The sheet-steel door of an indoor switchgear cabinet, 700 mm long, needs stiffening along its hinge side, where three hinges sit at the middle and 275 mm to either side of it. From the door's centre line, the pins are at 245.5 mm and a 2.5 mm doubler lines the door's inside from 226.5 mm outward; the stiffener goes on the flat sheet next to that doubler, has about 19 mm of depth before the box's rim, and 697 mm of length between the door's end flanges. When the open door is pushed against its stop with 100 N, each hinge pries at the door with 1,770 N, which this part helps to spread; we make 1,200 doors a year and buy no press tools for long sheet pieces.

What is wanted is bending stiffness along the door within 19 mm of depth. A channel standing on its legs gives it with two bends: 1.5 mm DC01, laser cut, folded on the brake, welded in place and powder coated with the door.

The channel is 25 mm wide and 12 mm high, which leaves 7 mm to the rim's plane. The height does the work: the two legs alone have 2 x 1.5 x 12³ / 12 = 432 mm⁴, while a flat strip of the same width and thickness has 25 x 1.5³ / 12 = 7.

It lies from 201.5 to 226.5 mm off the door's centre line, so its edge meets the doubler's and can be stitched to it behind each hinge. That passes the hinges' prying into the channel as well as into the door's thin sheet.

At 660 mm long it runs 55 mm past the middle of each outer hinge. Both ends stay open, so the pretreatment bath drains out.

CAD program (FreeCAD, mm):

```python
"""Door stiffener. Channel that stands on its legs inside the door. Origin: middle of its outer face; the legs point to +Z, toward the door's sheet."""

import FreeCAD as App
import Part
from FreeCAD import Vector

SHEET, BEND_R = 1.5, 1.5  # thickness; inside radius of the bends
STIFFENER_L = 660
STIFFENER_W = 25
STIFFENER_H = 12


def rounded_bar(width, bottom, radius):
    """Bar along X, STIFFENER_H high, with its two long bottom edges rounded."""
    bar = Part.makeBox(STIFFENER_L, width, STIFFENER_H, Vector(-STIFFENER_L / 2, -width / 2, bottom))
    edges = [e for e in bar.Edges
             if abs(e.CenterOfMass.x) < 0.001 and abs(e.CenterOfMass.z - bottom) < 0.001]
    return bar.makeFillet(radius, edges)


outside = rounded_bar(STIFFENER_W, 0, BEND_R + SHEET)
inside = rounded_bar(STIFFENER_W - 2 * SHEET, SHEET, BEND_R)
stiffener = outside.cut(inside)

result = stiffener
Part.show(result)
```
